- The upper arm of a robot, between shoulder and elbow joints whose neck faces are 176 mm apart. Both are about Ø90 and painted; the arm should look continuous. z = 0 is the shoulder's face.
- Shoulder neck: recess Ø83 H7, 4 deep, opening Ø54, eight M4 threads at least 8 deep on Ø64 from 22.5°, dowel hole Ø3 on Ø64 at 90°, O-ring 81 × 1. Reached only through the arm, with a long driver.
- Elbow end: a coupling reaches in 20 mm from z 176. Its first 9 mm are Ø81.99 h6, the rest Ø79.96 with an O-ring that stands out to Ø80.6 and seals at z 159 to 162. Sixteen M3 threads point outward at z 170.5, from 11.25°.
- A rubber band, 13 wide, hides those screws.
- Bending: 113 Nm at peaks. Cables run inside.
- Hosed down, IP66.
- 300 a year.

I turn it from seamless 6061 tube: straight, round and strong enough without welding. Outside it is Ø90, to match the joints.

At the shoulder an inner flange, 12 mm thick, takes M4 × 20 screws from inside and leaves them 8 mm of thread. Only the spigot's end face bears, right under the screws; the outer shoulder stands 0.2 mm off the neck so that it can't lift that face.

The elbow end has an 82 H7 bore for the clamped land. Past the screw holes it narrows over a 3 mm cone to Ø80. The O-ring, Ø80.6, therefore passes the holes untouched and is squeezed only beyond them.

Under the band the outside drops to Ø88, which leaves a 3 mm wall for the countersunk heads. Even with the countersinks taken off, 113 Nm gives about 11 MPa there.

The model, in build123d:

```python
"""Upper arm tube."""

import math
from collections import namedtuple
from types import SimpleNamespace
from build123d import *

UPPER_ARM = 292
SLIP = 0.04  # off the shaft of a plain pilot
PINCH = 0.3  # left open beside an inner ring, so that the screws clamp it even when it is 0.075 narrow and both depths are 0.05 off
EDGE = 0.4  # broken edge and lead-in
TAP_DRILL = {2: 1.6, 2.5: 2.05, 3: 2.5, 4: 3.3, 5: 4.2, 6: 5}
CLEARANCE = {2: 2.4, 2.5: 2.9, 3: 3.4, 4: 4.5, 5: 5.5, 6: 6.6}
COUNTERBORE = {3: 6}
FINE_GLAND = 0.8
FINE_GLAND_W = 1.4
DOWEL_D, DOWEL_L, DOWEL_HOLE, DOWEL_ANGLE = 3, 8, 4.5, 90
TIGHT = DOWEL_D - 0.02
Screws = namedtuple("Screws", "m length pcd count first")  # a circle of screws; first: the angle of the first
Holes = namedtuple("Holes", "name places z up d depth kind extra mouth", defaults=("drill", None, 0))  # up: the way their mouths look; mouth: its chamfer
NECK_STEP = 0.5
RECESS = 4
SEAL_H = 2
CUP_Z = 19.5
COVER_PILOT = 4
COVER_T = 7
SPLINE_GRIP = 11.3
CLIP_LAND = 1.1
CLIP_GROOVE = 0.7
CAM_PILOT = 3
SEAL_COLLAR = 7
FRONT_W = 7
COLLAR = 1.7
REAR_LIP = 1
WASHER_GAP = 0.5
WINDING_GAP = 1
BRAKE_RECESS = 1
BRAKE_T = 13
ENCODER_GAP, MOTOR_RING_T, HEAD_T, OUTPUT_RING_T, FOOT_OF_HEAD = 0.5, 2.5, 4, 2, 4.8
RIM_LAND = 1.2
PILLARS = Screws(2.5, 26, 55, 3, 60)


class Size(SimpleNamespace):
    """One joint size, with the heights of its stack worked out from the output to the cap."""

    def __init__(s, **sizes):
        super().__init__(**sizes)
        s.rim_z, s.gasket = s.length - s.cap_h, s.d - 2 * RIM_LAND
        s.neck_d, s.seal = s.d - NECK_STEP, s.spigot + 2 * SEAL_H
        s.neck = Pos(s.neck_len, 0, s.neck_z) * Rot(0, 90, 0)
        s.access = s.flange_screws._replace(first=s.access_angle)
        s.clamp_z = CUP_Z + s.boss_t
        s.cover_z = s.ring_z + s.ring_w
        s.can_z = s.cover_z + COVER_T
        s.ring_seat = s.ring_z + SPLINE_GRIP
        s.recess_z = s.cover_z + COVER_PILOT + PINCH
        s.front_z = s.recess_z + CLIP_LAND + CLIP_GROOVE
        s.shaft_z = s.front_z - CAM_PILOT
        s.cam_z = s.ring_z - 0.5
        s.track_z = s.cam_z - SEAL_COLLAR
        s.rotor_z = s.front_z + FRONT_W + COLLAR
        s.winding_z = s.rotor_z + s.stack + s.end_turn
        s.floor_z = s.winding_z + WINDING_GAP
        s.brake_z = s.floor_z + s.floor
        s.rear_z = s.brake_z - REAR_LIP - WASHER_GAP - s.rear[2]
        s.can_top = s.brake_z + BRAKE_RECESS
        s.encoder_z = s.brake_z + BRAKE_T + ENCODER_GAP
        s.shaft_top = s.encoder_z + MOTOR_RING_T
        s.head_z, s.head = s.shaft_top + ENCODER_GAP, s.brake_screws.pcd + FOOT_OF_HEAD
        s.tube_top = s.head_z + HEAD_T + ENCODER_GAP + OUTPUT_RING_T
        s.board_z = s.can_top + PILLARS.length


LARGE = Size(
    name="Large", d=90, length=136, cap_h=22, cap_flat=77, cap_bevel=3.5, neck_z=58, neck_len=58, cap_screws=Screws(3, 25, 82, 4, 20),
    spigot=83, neck_hole=54, flange_screws=Screws(3, 14, 76, 12, 10), link_screws=Screws(4, 20, 64, 8, 22.5), access_d=6.5, access_angle=5,
    mouth=84.5, gear_seat=72, rim=75, mouth_screws=Screws(3, 16, 78, 12, 15.5), bearing_screws=Screws(2.5, 8, 78, 3, 25), mouth_dowel=55,
    main=(40, 65), hub_screws=Screws(4, 20, 33, 8, 0), hub_pins=Screws(DOWEL_D, DOWEL_L, 34, 2, 22.5),
    gear=20, ratio=120, boss=32, boss_bore=16, boss_t=3, clamp=34, cup=51, ring=70, ring_pilot=54, ring_z=41, ring_w=7.5,  # cup set size 20
    cup_screws=Screws(5, 14, 24, 8, 22.5), ring_screws=Screws(3, 20, 62, 12, 0), cam_screws=Screws(2.5, 16, 19.5, 4, 45),
    stator=60, stator_bore=38, stack=22, end_turn=4, winding_bore=44, rotor_seat=24, lead_r=26.5,
    shaft_bore=14, front=(25, 37, 7), rear=(20, 32, 7), square=18, journal=17,
    tube=13, tube_bore=11, tube_seal=26, tail=(12, 18, HEAD_T), bunch=3.2, grip=4, pairs=2,
    can=70, floor=6.5, can_screws=Screws(3, 45, 65, 4, 45), brake=50, brake_screws=Screws(2.5, 25, 44, 3, 60),
    rated=64, peak=113, speed=150)  # the gear's limits for mean and repeated peak torque; the motor gives 0.95 x 120 x 0.7 = 80
Link = namedtuple("Link", "name size d bore length radial_count")
UPPER = Link("Upper arm", LARGE, 90, 82, UPPER_ARM - 2 * LARGE.neck_len, 16)
BAND_W, BAND_T = 13, 1
LINK_FLANGE = 8
SHOULDER_RELIEF = 0.2  # a tube's shoulder stands that far off the neck, so that only its spigot's face bears, under the screws
SEAL_STEP, MOUTH_L, MOUTH_CONE = 2, 9.5, 3  # past its screw holes a tube's bore narrows by a cone, and only there meets the O-ring
RADIAL_M = 3
RADIAL_Z = 5.5
RADIAL_SINK = 6.8


def outline(corners):
    """The (radius, z) points of a turned section from its corners (diameter, z, chamfer)."""
    points, out = [Vector(c[0] / 2, c[1]) for c in corners], []
    for k, corner in enumerate(corners):
        here, sides = points[k], (points[k - 1], points[(k + 1) % len(points)])
        out += [here + (side - here).normalized() * corner[2] for side in sides] if corner[2:] else [here]
    return [(p.X, p.Y) for p in out]


def section(corners, plane=Plane.XZ):
    with BuildSketch(plane) as sketch:
        Polygon(*outline(corners), align=None)
    return sketch.sketch


def polar(radius, angle):
    return radius * math.cos(math.radians(angle)), radius * math.sin(math.radians(angle))


def places(circle):
    return [polar(circle.pcd / 2, circle.first + 360 * k / circle.count) for k in range(circle.count)]


def cleared(name, circle, z, up, depth, sunk=None):
    """Clearance holes, counterbored if sunk."""
    return Holes(name, places(circle), z, up, CLEARANCE[circle.m], depth, "drill", sunk and (COUNTERBORE[circle.m], sunk))


def reamed(name, spots, z, up, d, depth=DOWEL_HOLE):
    return Holes(name, spots, z, up, d, depth, "ream", (round(d) - 0.2, depth + 0.6))


def dowel_hole(s, up, d):
    return reamed("dowel", [polar(s.link_screws.pcd / 2, DOWEL_ANGLE)], -RECESS, up, d)


def drill(groups, face=Location()):
    """Cuts groups of holes into the piece that is being built."""
    for h in groups:
        steps = [(h.d, h.depth)]
        if h.extra:
            steps.append((TAP_DRILL[h.d], h.extra) if h.kind == "tap" else h.extra)
        with Locations(*[face * Pos(x, y, h.z) * Rot(90 - 90 * h.up, 0, 0) for x, y in h.places]):
            for d, depth in steps:
                Cylinder(d / 2, depth, align=(Align.CENTER, Align.CENTER, Align.MAX), mode=Mode.SUBTRACT)
            if h.mouth:
                Cone(0, h.d / 2 + h.mouth, h.d / 2 + h.mouth, align=(Align.CENTER, Align.CENTER, Align.MAX), mode=Mode.SUBTRACT)


def radial(angle, radius, z):
    """A face that looks outward."""
    return Rot(0, 0, angle) * Pos(radius, 0, z) * Rot(0, 90, 0)


def spigot_corners(s):
    """What goes into a recess, with the rebate for its O-ring."""
    rebate = s.spigot - 2 * FINE_GLAND
    return [(rebate, -RECESS, 0.3), (rebate, FINE_GLAND_W - RECESS), (s.spigot - SLIP, FINE_GLAND_W - RECESS, 0.3)]


def flange_bore(link):
    return link.size.link_screws.pcd - 10


def radial_screws(link, diameter, z):
    """Evenly spaced, and half a step off the neck screws."""
    step = 360 / link.radial_count
    first = link.size.link_screws.first - step / 2
    return [radial(first + k * step, diameter / 2, z) for k in range(link.radial_count)]


def tube_section(link):
    seat, bore, sealed, step = link.d - 2 * BAND_T, flange_bore(link), link.bore - SEAL_STEP, link.length - MOUTH_L
    return [(bore, -RECESS, EDGE), *spigot_corners(link.size), (link.size.spigot - SLIP, SHOULDER_RELIEF), (link.d, SHOULDER_RELIEF, 0.2), (link.d, link.length - BAND_W),
            (seat, link.length - BAND_W), (seat, link.length, 0.2), (link.bore, link.length, 1), (link.bore, step), (sealed, step - MOUTH_CONE), (sealed, LINK_FLANGE), (bore, LINK_FLANGE, EDGE)]


def link_holes(link):
    return [cleared("neck screws", link.size.link_screws, -RECESS, -1, RECESS + LINK_FLANGE), dowel_hole(link.size, -1, TIGHT)]


link = UPPER

with BuildPart() as tube:
    revolve(section(tube_section(link)), Axis.Z)
    drill(link_holes(link))
    with Locations(*radial_screws(link, link.d, link.length - RADIAL_Z)):
        CounterSinkHole(CLEARANCE[RADIAL_M] / 2, RADIAL_SINK / 2 + BAND_T, depth=6, counter_sink_angle=90)

result = tube.part
```
